- Carries and connects the electronics of a two-disk mirroring unit.
- Datum: near left M3 standoff, 6 high; mm, x right, y away. Other standoffs: (0,97), (0,169.5), (0,226), (67,0), (67,116.5), (67,226).
- Drive sockets, surface-soldered, centred (65.9,73.2) and (65.9,193.2): round 1.4 locks at y ±19.5. Each takes a 25 N push.
- Pin groups by centre, along y:
  - power (3.1,200): four, round 1.5, pitch 5.08
  - host (1.2,82.7): seven, 0.3x0.4, pitch 1.27; 1.4 locks at y −6.1, +6.7
  - ATA (2,132.7): 2x20, 0.64 square, pitch 2.54, none at (0.73,131.43)
  - strips (0.9,59.5) 2x7, (0.9,33.1) 2x8: same pins
  - panel (2.2,14): three, 0.5 square, pitch 2
  - buzzer (26,10.7): two, round 0.6, pitch 7.6
- Service pins, along x, (35.3,1.8): four, like panel.
- Pins reach 3 below the top face.
- Room: 85x260. 1,000 a year.

Pin length settles the thickness. The pins reach 3 mm below the top face, so a 1.6 mm board leaves 1.4 mm for the solder joint; 2.4 mm would leave only 0.6 mm. On its standoffs alone, the thinner board would sag an estimated 3 mm under a 25 N push, which the 6 mm standoffs allow but the soldered parts may not. The bend would stretch the board's face by about 0.23%, and ordinary ceramic chip capacitors are tested to only about 0.1%. So the cage's designer is asked for an insulating post, 5 mm across and 6 mm high, under the middle of each drive socket, at (65.9,73.2) and (65.9,193.2), to be in place before drives are plugged in. The board's underside is kept clear there. Even if the push reaches the board only at the locks, half at each, the bending moment over a post is at most 12.5 × 19.5 = 244 N·mm, against 25 × 73.2 × 43.3 / 116.5 = 680 N·mm without one, and the stretch falls to about 0.08%.

The material is FR4 laminate, drilled, plated and routed to a plain rectangle. It runs 4 mm past the outer standoff centres, which gives 75 × 234 mm. Seven 3.2 mm holes leave the M3 screws 0.1 mm of play all round.

Holes follow each pin's largest width. A 0.64 mm square pin measures 0.91 mm across corners and gets 1.1 mm in the ATA group, but a closer 1.0 mm in the strips. Power pins get 1.8 mm, host pins 0.7 mm, panel and service pins 0.9 mm, and buzzer pins 0.8 mm. The locks get 1.6 mm, the only holes that the drive sockets need.

CAD program (build123d, mm):

```python
"""Board. The origin is its near left corner, on the underside; the datum standoff's centre is at (4, 4)."""

from build123d import *

WIDTH, LENGTH, THICK = 75, 234, 1.6
MOUNT_D, INSET = 3.2, 4  # M3 clearance
LEFT, RIGHT, FAR = INSET, WIDTH - INSET, LENGTH - INSET
RIGHT_MID, LEFT_MID, LEFT_REAR = 120.5, 101, 173.5
MOUNTS = [(RIGHT, INSET), (RIGHT, RIGHT_MID), (RIGHT, FAR), (LEFT, LEFT_REAR), (LEFT, LEFT_MID), (LEFT, INSET),
          (LEFT, FAR)]  # behind the power inlet
DRIVE_PITCH = 120
SOCKETS_AT = [Pos(69.9, 77.2 + k * DRIVE_PITCH) for k in range(2)]  # a post of the cage bears under each: keep clear
PLUG_AT, IDE_AT, INLET_AT = Pos(5.2, 86.7), Pos(6, 136.7) * Rot(Z=180), Pos(7.1, 204)
STRIPS_AT = {7: Pos(4.9, 63.5) * Rot(Z=180), 8: Pos(4.9, 37.1)}  # open headers, by their rows
WAFERS_AT = {3: Pos(6.2, 18) * Rot(Z=-90), 4: Pos(39.3, 5.8)}  # wire headers, by their pins
BUZZER_AT = Pos(30, 14.7)
SATA_PITCH = 1.27
LOCK_DRILL = 1.6
LOCK_Y = 19.5
PLUG_LOCK_Y = 6.4
PLUG_SHIFT = 0.3
PITCH = 2.54
KEY_PIN = 20
INLET_PITCH = 5.08
PH_PITCH = 2
BUZZER_PITCH = 7.6


def row(count, pitch):
    return [(k - (count - 1) / 2) * pitch for k in range(count)]


def numbered(things):
    return dict(enumerate(things, 1))


def two_rows(count):
    return numbered((x, -y) for y in row(count, PITCH) for x in row(2, PITCH))


def wafer_pins(count):
    return numbered((x, 0) for x in row(count, PH_PITCH))


IDE_PINS = {n: at for n, at in two_rows(20).items() if n != KEY_PIN}
INLET_PINS = numbered((0, y) for y in row(4, INLET_PITCH))
PLUG_PINS = numbered((0, -y) for y in row(7, SATA_PITCH))
BUZZER_PINS = numbered((0, y) for y in row(2, BUZZER_PITCH))
LOCKS = {"MP1": (0, -LOCK_Y), "MP2": (0, LOCK_Y)}
PLUG_LOCKS = {"MP1": (0, PLUG_SHIFT - PLUG_LOCK_Y), "MP2": (0, PLUG_SHIFT + PLUG_LOCK_Y)}
DRILLED = {
    "CN1": (INLET_AT, INLET_PINS, 1.8),
    "CN2": (PLUG_AT, PLUG_PINS, 0.7),
    "CN3": (IDE_AT, IDE_PINS, 1.1),
    "CN4": (SOCKETS_AT[0], {}, None),
    "CN5": (SOCKETS_AT[1], {}, None),
    "CN6": (WAFERS_AT[3], wafer_pins(3), 0.9),
    "CN7": (STRIPS_AT[7], two_rows(7), 1),
    "CN8": (STRIPS_AT[8], two_rows(8), 1),
    "CN11": (WAFERS_AT[4], wafer_pins(4), 0.9),
    "BZ1": (BUZZER_AT, BUZZER_PINS, 0.8),
}
LOCKED = {"CN2": PLUG_LOCKS, "CN4": LOCKS, "CN5": LOCKS}


def plated_holes(ref):
    """Number, place in the part's frame, and drill."""
    _, pins, drill = DRILLED[ref]
    return [(*pin, drill) for pin in pins.items()] + [(*lock, LOCK_DRILL) for lock in LOCKED.get(ref, {}).items()]


with BuildPart() as board:
    with BuildSketch():
        Rectangle(WIDTH, LENGTH, align=Align.MIN)
        with Locations(MOUNTS):
            Circle(MOUNT_D / 2, mode=Mode.SUBTRACT)
        for ref, (place, *_) in DRILLED.items():
            for _, at, drill in plated_holes(ref):
                with Locations(place * Pos(*at)):
                    Circle(drill / 2, mode=Mode.SUBTRACT)
    extrude(amount=THICK)

result = board.part
```
